- Pressure tube of a stacker's lift cylinder, oil below the piston and air above.
- Datum: lower end, z up.
- Below: a steel foot of 60 diameter, with a 49.7 spigot that reaches up to z 28 and a 3 mm chamfer at z 0 for the weld.
- Inside: a piston for a 50 mm bore, 40 long, moving from z 30–70 to z 785–825. Its rubber seal is fitted from the top.
- Above: a gland with an M54 x 1.5 thread, a 49.96 pilot down to z 825 and a flange that bears at z 855.
- A bracket surrounds the tube at z 620 to 635 with a 61 mm hole. The tube is lowered through it with the foot welded on.
- Up to 140 bar. At the top stop the piston pushes the gland with 27.5 kN.
- One per truck, 150 a year.

The seal needs a smooth, round bore over its whole run, so I buy cylinder tube that is already honed to H8, 60 x 50 in weldable S355. Only its ends are worked. It is 855 mm long.

At 140 bar the 5 mm wall has 14 × 50 / (2 × 5) = 70 MPa.

The gland screws into the tube itself, with 14 mm of thread and a relief of 54.4 below it. That relief is the thinnest ring: 27.5 kN on 503 mm² gives 55 MPa. The pilot sits in the honed bore, so the rod is centred by the surface the piston runs on.

Below the relief a 15° cone narrows to the bore, so the seal slides in without being cut. The foot is welded to the outside of the lower end, below the seal's lowest position. The seam fills the foot's chamfer and is dressed flush with the 60 diameter, as the bracket's hole leaves only 0.5 mm all round. The bore is masked for coating.

The model, in OpenSCAD:

```openscad
// Cylinder barrel.

$fn = 96;

BORE = 50;
BARREL_D = 60;
BARREL_Z = [260, 1115];

BARREL_L = BARREL_Z[1] - BARREL_Z[0];
GLAND_THREAD = 54;  // M54 x 1.5
BARREL_THREAD = 14;
BARREL_RELIEF = 17;
SEAL_LEAD = 15;  // the seal enters over a cone of 15 degrees
THREAD_CORE = GLAND_THREAD / 2 - 0.75;
SEAL_CONE = BARREL_RELIEF + (THREAD_CORE - BORE / 2) / tan(SEAL_LEAD);
BARREL = [
    [BORE / 2, 0],
    [BARREL_D / 2, 0],
    [BARREL_D / 2, BARREL_L],
    [GLAND_THREAD / 2, BARREL_L],
    [GLAND_THREAD / 2, BARREL_L - BARREL_THREAD],
    [GLAND_THREAD / 2 + 0.2, BARREL_L - BARREL_THREAD],
    [GLAND_THREAD / 2 + 0.2, BARREL_L - BARREL_RELIEF],
    [THREAD_CORE, BARREL_L - BARREL_RELIEF],
    [BORE / 2, BARREL_L - SEAL_CONE]
];

// Revolves a profile of (radius, z) about the z axis.
module lathe(profile) {
    rotate_extrude()
        polygon(profile);
}

lathe(BARREL);
```
